- Keeps the two arms of an animated dinosaur's lower jaw parallel at their front ends.
- Each arm is 5 mm steel plate on edge, and its end is cut square, 16 mm high. The arms' outer faces are 89.6 mm apart.
- Only one arm is driven. If the chin is blocked, 66 N acts at the front, and half of it has to cross to the other arm.
- Ahead of the arms' ends there are 6 mm of free room, then the foam of the chin.
- The joint is never opened.
- The jaw swings 25° during shows, outdoors.
- 20 a year.

With 6 mm of room ahead of the arms, a flat strip across their ends is the natural form. A bar fitted between the arms would have to be cut to a close length. A strip that covers both ends sets the arms' spacing by its own length, and its welds are easy to reach from outside.

The strip is 89.6 × 16 mm, flush with the arms' outer faces and edges, so it doesn't catch in the foam. It is 5 mm thick, which leaves 1 mm of the room free.

The load hardly counts: 33 N passed over to the other arm bends it with about 1.4 N·m, or 7 MPa. Mild steel S235 from the same sheet as the arms will do, cut by laser. The corners are eased by 1 mm, and the piece is painted with the jaw's frame.

CAD program (OpenSCAD, mm):

```openscad
// Jaw tie.

$fn = 96;

PLATE = 8;
WASHER_M6 = 1.6;
ROD_END_M6_BALL_WIDE = 9;
SKULL_X = 75;
JAW_CRANK_Z = 10;
JAW_ARM_T = 5;
JAW_ARM_X = SKULL_X - (JAW_CRANK_Z + PLATE + 2 * WASHER_M6 + ROD_END_M6_BALL_WIDE + JAW_ARM_T / 2);

module oblong(wide, high, corner = 5) {
    offset(r = corner)
        square([wide - 2 * corner, high - 2 * corner], center = true);
}

thick = JAW_ARM_T;

linear_extrude(height = thick)
    oblong(2 * JAW_ARM_X + JAW_ARM_T, 16, 1);
```
